Between a servo motor's rear shield and its encoder sits a cover that carries the encoder and hides the coupling; 1,500 are needed a year. From the motor axis and the shield's face, which takes a 0.4 mm gasket, the encoder seats at 25 mm with a 49.97 mm pilot, 4.5 mm long and sealed by an O-ring, and is held by M3 screws at (±29.6, ±17.1); the shield offers M4 threads at (±27.6, ±27.6) and 3 mm dowels at x = ±43 that stand out 5 mm, and its outline is two crossed bars of 96 × 64 mm, with an 11.4 mm round channel for a flange screw in each inner corner, centred at (±35.4, ±35.4). Inside, a 15 mm coupling turns, wires hang 12 mm deep, and a coupling screw 15.5 mm from that face must be reached from the +y side, all in wood dust at up to 100 °C.

The cover has to centre the encoder, leave room for wires and stay dust-tight. It is milled from 6061, hollowed from the joint side.

- A 50 mm bore takes the encoder's pilot. The floor around it is 5 mm thick, enough height for the O-ring to seal in.
- Under the M3 screws the floor rises to 8.5 mm. These threads lie outside the O-ring, so they are blind.
- Walls are 2.8 mm at the ends of the arms and 5 mm along their sides, thinning to 2.7 mm where the flange screws' channels cut in.
- Four 11 mm posts guide the M4 screws, whose heads sink 4.5 mm into the outer face.
- One dowel has a round hole and sets the position. The other has a slot and sets only the angle, so small errors in spacing don't jam the cover.
- A 7 mm side hole lets a key reach the coupling screw. A shallow recess round it takes a sealing plug's head.

CAD program (CadQuery, mm):

```python
"""Rear cover. The encoder's seat lies on z = 0, and the joint face, toward the shield's gasket, on z = 24.6."""

import math
import cadquery as cq


def circle_of(d, count, start=0):
    """Evenly spaced (x, y) places on a pitch circle."""
    turns = [math.radians(start + 360 * k / count) for k in range(count)]
    return [(d / 2 * math.cos(a), d / 2 * math.sin(a)) for a in turns]


def corners_of(x, y):
    return [(x, y), (-x, y), (-x, -y), (x, -y)]


PLAY = 0.03  # a pilot is this much under its bore
PITCH = {2: 0.4, 2.5: 0.45, 3: 0.5, 4: 0.7, 5: 0.8, 6: 1, 8: 1.25}  # ISO 261
CLEAR = {2: 2.4, 2.5: 2.9, 3: 3.4, 4: 4.5, 5: 5.5, 6: 6.6, 8: 9}  # ISO 273
DOWEL_D, DOWEL_MOUTH = 3, 0.3  # ISO 2338, and the lead-in of its hole
DOWEL_SLOT_L, DOWEL_SLOT_W = 4, DOWEL_D + PLAY  # where a pilot or a first dowel centres a piece, the next dowel stands in a slot and only sets the angle
POCKET_R = 5.2  # inside corners of milled pockets
COVER_L = 24.6
MOTOR_SQUARE, ARM_W, ARM_R, CHANNEL_D, CHANNEL_R = 96, 64, 4, 11.4, 1.5
MOTOR_PCD = 100
MOTOR_BOLTS = circle_of(MOTOR_PCD, 4, 45)
DOWEL_BOSS_D = 7
COVER_SCREWS = circle_of(78, 4, 45)
COVER_DOWELS, COVER_DOWEL_DEEP = circle_of(86, 2), 5.5
COVER_FLOOR, COVER_POCKETS, COVER_BOSS_D = 5, [(90.4, 54), (54, 90.4)], 11
CLAMP_BOSS_D, CLAMP_BOSS_Z, CLAMP_TAP = 7, 8.5, 6  # these threads are blind, since they lie outside the O-ring
COVER_EDGE, COVER_SINK_D, COVER_SINK = 0.7, 8, 4.5
COUPLING_HOLE_D, COUPLING_HOLE_Z, GROMMET_D, GROMMET_T = 7, 9.5, 11, 1.2
ENCODER_PILOT_D, ENCODER_PILOT_EDGE = 50, 0.6
CLAMP_SCREWS = corners_of(*circle_of(68.4, 1, 30)[0])


def turned(*section):
    """A turned solid from the (diameter, z) corners of its section."""
    return (
        cq.Workplane("XZ")
        .polyline([(d / 2, z) for d, z in section])
        .close()
        .revolve(360, (0, 0, 0), (0, 1, 0))
    )


def drill_depth(d, deep):
    return deep + 2 * PITCH[d]


def tap_hole(d, deep):
    """A blind thread, with the tap drill running on under it."""
    core, floor = d - PITCH[d], drill_depth(d, deep)
    return turned((0, 0), (d, 0), (d, -deep), (core, -deep), (core, -floor), (0, -floor - 0.18 * core))


def dowel_hole(deep):
    """Reamed H7, with a lead-in."""
    return turned((0, 0), (DOWEL_D + 2 * DOWEL_MOUTH, 0), (DOWEL_D, -DOWEL_MOUTH), (DOWEL_D, -deep - 0.6), (0, -deep - 0.6 - 0.3 * DOWEL_D))


def dowel_slot(deep):
    """Milled along x, with a lead-in."""
    face = cq.Workplane("XY").workplane(invert=True)
    slot = face.slot2D(DOWEL_SLOT_L, DOWEL_SLOT_W).extrude(deep)
    mouth = (
        cq.Workplane("XY")
        .workplane(invert=True)
        .slot2D(DOWEL_SLOT_L + 2 * DOWEL_MOUTH, DOWEL_SLOT_W + 2 * DOWEL_MOUTH)
        .extrude(DOWEL_MOUTH, taper=45)
    )
    return slot.union(mouth)


def motor_body(length):
    """The motor's cross-shaped section, with a round channel for a flange screw in each corner."""
    return (
        cq.Workplane("XY")
        .rect(MOTOR_SQUARE, ARM_W)
        .extrude(length)
        .union(cq.Workplane("XY").rect(ARM_W, MOTOR_SQUARE).extrude(length))
        .cut(cq.Workplane("XY").pushPoints(MOTOR_BOLTS).circle(CHANNEL_D / 2).extrude(length))
        .edges("|Z exc (>X or <X or >Y or <Y)")
        .fillet(CHANNEL_R)
        .edges("|Z and (>X or <X or >Y or <Y)")
        .fillet(ARM_R)
    )


def cover_pocket(z, height, bosses=()):
    """The area that the middle of the end mill can reach, widened by the mill's radius."""
    (l1, w1), (l2, w2) = [(l - 2 * POCKET_R, w - 2 * POCKET_R) for l, w in COVER_POCKETS]
    reach = cq.Workplane("XY").rect(l1, w1).extrude(-1).union(cq.Workplane("XY").rect(l2, w2).extrude(-1))
    for places, d in [(COVER_SCREWS, COVER_BOSS_D), (COVER_DOWELS, DOWEL_BOSS_D), *[([place], CLAMP_BOSS_D) for place in bosses]]:
        reach = reach.cut(cq.Workplane("XY").pushPoints(places).circle(d / 2 + POCKET_R).extrude(-1))
    return (
        reach.faces(">Z")
        .wires()
        .toPending()
        .offset2D(POCKET_R, "arc")
        .extrude(height, combine=False)
        .translate((0, 0, z))
    )


def make_rear_cover():
    cover = (
        motor_body(COVER_L)
        .faces("<Z")
        .edges()
        .chamfer(COVER_EDGE)
        .faces("<Z")
        .workplane(origin=(0, 0, 0))
        .cskHole(ENCODER_PILOT_D, ENCODER_PILOT_D + 2 * ENCODER_PILOT_EDGE, 90)
        .cut(cover_pocket(CLAMP_BOSS_Z, COVER_L))
        .cut(cover_pocket(COVER_FLOOR, CLAMP_BOSS_Z - COVER_FLOOR, CLAMP_SCREWS))
        .pushPoints(COVER_SCREWS)
        .cboreHole(CLEAR[4], COVER_SINK_D, COVER_SINK)
    )
    thread = tap_hole(3, CLAMP_TAP).rotate((0, 0, 0), (1, 0, 0), 180)
    for x, y in CLAMP_SCREWS:
        cover = cover.cut(thread.translate((x, y, 0)))
    for (x, y), seat in zip(COVER_DOWELS, (dowel_hole, dowel_slot)):
        cover = cover.cut(seat(COVER_DOWEL_DEEP).translate((x, y, COVER_L)))
    return (
        cover.copyWorkplane(cq.Workplane("ZX", origin=(0, MOTOR_SQUARE / 2, COUPLING_HOLE_Z)))
        .cboreHole(COUPLING_HOLE_D, GROMMET_D + 0.5, GROMMET_T, depth=6)  # for the key of the coupling
    )


result = make_rear_cover()
```
